A battery drawer slides out of the side of a cart. This part is its front: it closes the opening and carries the handle. 60 a year.

The opening is 169.2 mm wide and 209.2 high, in a painted steel skin. Datum: its middle. Behind the front, the drawer's two side walls meet it, 165 mm over their outsides, from 77 to 33 mm below the middle. Above that nothing supports it.

The handle is a recessed paddle latch, centred 22.4 mm above the middle. Its body behind the face is 79 x 43 mm, its bezel 108 x 70, and it takes four M3 screws on 94 x 56 mm. Pulling the battery off its plug takes up to 150 N at the handle.

The drawer's walls stand so close to the opening's edge that a folded flange has no room, so this is a flat plate and must be stiff by thickness alone. It measures 166 x 206 mm, which leaves 1.6 mm all round.

The walls hold only the plate's side edges, so the 103 mm of plate below the latch's window carries the pull out to them. Each side takes 75 N, from the latch's screws to a wall 35 mm away, which bends it with 75 x 35 = 2.6 N m. The handle lies 74 mm above the middle of this strip, which twists each side with 75 x 74 = 5.5 N m. At 2 mm the bending stress is 2600 / (103 x 2² / 6) = 38 MPa and the shear 3 x 5500 / (103 x 2²) = 40 MPa. Together they count as about 79 MPa, with about 1 mm of give at the handle. At 1.5 mm it would be 140 MPa, where soft DC01 sheet can start to yield. But the walls hold only 44 mm of the strip's height, so the stress gathers at their welds. If those 44 mm carried it all, it would be 79 x 103 / 44 = 185 MPa at 2 mm. The truth lies between, so 2 mm is not yet proven: pull the first drawer's handle with 150 N. If the plate stays bent, it must be 3 mm thick, with the drawer's walls 1 mm shorter, which brings the 185 MPa down to 82.

The laser cuts an 84 x 44 mm window for the latch's body, which the bezel covers, and four 3.4 mm holes for its screws. The plate is then welded to the drawer's walls and coated with it.

The model, in CadQuery:

```python
"""Hatch."""

import cadquery as cq

FRAME_TOP = 195
FLOOR_T = 2
FLOOR_Z = FRAME_TOP + FLOOR_T
GAP = 1.6
HATCH_W = 166
HATCH_H = 206
HATCH_T = 2
HATCH_Z = FLOOR_Z + GAP + HATCH_H / 2
PULL_Z = 324
PULL_POCKET = (76, 40)
PULL_SCREWS = (94, 56)
CLEARANCE = {3: 3.4, 4: 4.5, 5: 5.5, 6: 6.6}
ON_FLOOR = (True, True, False)


def pad(w, h, t, r, at=(0, 0)):
    """Plate with rounded corners, standing on the XY plane."""
    return (
        cq.Workplane("XY")
        .box(w, h, t, centered=ON_FLOOR)
        .edges("|Z")
        .fillet(r)
        .translate((at[0], at[1], 0))
    )


result = (
    pad(HATCH_W, HATCH_H, HATCH_T, 2)
    .cut(pad(PULL_POCKET[0] + 8, PULL_POCKET[1] + 4, HATCH_T, 3, (0, PULL_Z - HATCH_Z)))
    .faces(">Z")
    .workplane(origin=(0, PULL_Z - HATCH_Z, 0))
    .rect(*PULL_SCREWS, forConstruction=True)
    .vertices()
    .hole(CLEARANCE[3])
)
```
